Design the wall that closes one end of a hanging carriage's welded box. It stands between two level steel plates, each 700 mm long and 500 mm wide here, with 221 mm clear between them. Measured from the middle of the carriage's length, screwdriver holes of 26 mm diameter lie at 290 mm, and a straight driver must pass them. The box's lengthwise walls are 12 mm plate and end at 328 mm. A robot arm below can tip the box sideways with 1,500 N m, shared by both ends. The carriage is painted and works in welding dust. The yearly need is 96.

Strength hardly matters here. Half of the 1,500 N m, bending a 480 × 12 section in its own plane, gives under 2 MPa. What settles the wall is welding and access.

It is 221 mm high to fill the gap between the plates. At 480 mm long it stays 10 mm inside their edges at each side, which leaves a ledge for the fillet weld. Set against the ends of the lengthwise walls at 328 mm, its outer face comes to 340 mm, again 10 mm inside the plates' ends. The driver holes reach out to 303 mm, so a tool has 25 mm to spare.

I keep 12 mm S355, the same plate as the lengthwise walls, so both can be laser cut from one sheet. The wall has no holes, and its edges are broken 0.25 mm.

The model, in CadQuery:

```python
"""End wall, drawn lying flat: x runs across the carriage and y up, both from the wall's middle; z runs outward from its inner face, which stands 328 from the middle of the carriage's length."""

import cadquery as cq

EDGE_BREAK = 0.25  # on cut edges that a hand meets; those that no chamfer mill passes are dressed by hand before painting
PAD_H = 40
BLOCK_H = 60
CARRIAGE_W = 500
DECK_T, DECK_STEP = 30, 6
DECK_TOP = DECK_STEP - PAD_H - BLOCK_H
DECK_Z, SOLE_Z, SOLE_T = DECK_TOP - DECK_T, -370, 25
SOLE_TOP = SOLE_Z + SOLE_T
WALL_T = 12
WALL_IN = 10
WALL_H = DECK_Z - SOLE_TOP

length = CARRIAGE_W - 2 * WALL_IN
width = WALL_H
thickness = WALL_T

result = (
    cq.Workplane("XY")
    .box(length, width, thickness, centered=(True, True, False))
    .edges()
    .chamfer(EDGE_BREAK)
)
```
